Wiggle eyes for a block-built toy: this piece plugs into the face and holds a clear dome over a loose pupil. Datum: the front of the face plate, z = 0, on the axis of the hole.

- Face plate: ABS, 7 mm thick. Its hole runs right through a tube 6.7 mm across; it is 4.4 mm wide over the middle 1.6 mm, and drafted from there to 4.45 mm near either face. From behind, a block's stud fills it up to mid-plate. The next eye is 28 mm away.
- Dome: foot 16.6 mm across, to be cemented; it must centre itself.
- Pupil: a disc 11 mm across and 0.5 mm thick, which slides freely on a flat floor.
- A child pulls the eye out by its edge, so fingertips need about 5 mm behind it.
- The joint should hold at least 4 N and need no more than 15 N.
- No sharp edges; dropped from 0.85 m.
- Make 40,000 a year.

The eye is round throughout, so it is a single revolved profile, moulded in ABS with the parting line at the dish's rim.

A stud of 4.42 mm, 3.5 mm long, presses into the 4.4 mm hole by 0.02 mm. It ends at mid-plate, where it just meets the block's stud; any excess length would lift the shoulder off the face. The hole's draft leaves it tight only near its tip, which counts as 1.1 mm of full grip. At 2300 MPa for ABS the pressure there is about 2.4 MPa, and with a friction of 0.3 the joint holds π × 4.4 × 1.1 × 2.4 × 0.3 = 11 N, within the 4 to 15 N. At 0.03 mm tight it would be about 20 N, so the core pins that form the face plate's holes must be lapped to this grip. Above it a 6.6 mm stem forms the shoulder that rests on the face, and holds the dish 5 mm off. The dish overhangs the stem by 6 mm, enough for a fingertip to pull on. It is 18.6 mm across, which leaves 9.4 mm to the other eye.

The floor is flat and 1.2 mm thick, for the pupil to slide on. Round it stands a rim 0.9 mm wide and 0.6 mm high, with 0.1 mm of play round the dome's foot. It centres the dome and keeps the cement in place. A tapered core runs up through stud and stem. It leaves about 1 mm of wall in the stud, but 2.1 to 2.3 mm in the stem, as it must draw out through the stud. That is nearly twice the floor's 1.2 mm, so a faint ring will sink into the visible floor, though less than over a solid stem. The mould's face for the floor needs a fine matt texture to hide it.

The part in CadQuery (millimetres):

```python
"""Eye back. A dish on a hollow stem, whose shoulder stands on the face plate at z = 0."""

from math import radians, tan
import cadquery as cq

STUD = 4.42
STUD_LONG = 3.5
LEAD_IN = 0.2
DRAFT = 1
EYE_D, EYE_STAND, EYE_PLATE = 18.6, 5, 1.2
EYE_STEM = 6.6
EYE_RIM, EYE_RIM_HIGH = 0.9, 0.6
BOSS_CORE = 2.2


def lean(height, angle=DRAFT):
    return height * tan(radians(angle))


EYE_FLOOR = EYE_STAND + EYE_PLATE

result = (
    cq.Workplane("XZ")
    .polyline([
        (BOSS_CORE / 2 + lean(EYE_STAND + STUD_LONG), -STUD_LONG),
        (STUD / 2 - LEAD_IN, -STUD_LONG),
        (STUD / 2, LEAD_IN - STUD_LONG),
        (STUD / 2, 0),
        (EYE_STEM / 2, 0),
        (EYE_STEM / 2 + lean(EYE_STAND), EYE_STAND),
        (EYE_D / 2 - 0.3, EYE_STAND),
        (EYE_D / 2, EYE_STAND + 0.3),
        (EYE_D / 2, EYE_FLOOR + EYE_RIM_HIGH),
        (EYE_D / 2 - EYE_RIM + LEAD_IN, EYE_FLOOR + EYE_RIM_HIGH),
        (EYE_D / 2 - EYE_RIM, EYE_FLOOR + EYE_RIM_HIGH - LEAD_IN),
        (EYE_D / 2 - EYE_RIM, EYE_FLOOR),
        (0, EYE_FLOOR),
        (0, EYE_STAND),
        (BOSS_CORE / 2, EYE_STAND),
    ])
    .close()
    .revolve(360, (0, 0, 0), (0, 1, 0))
)
```
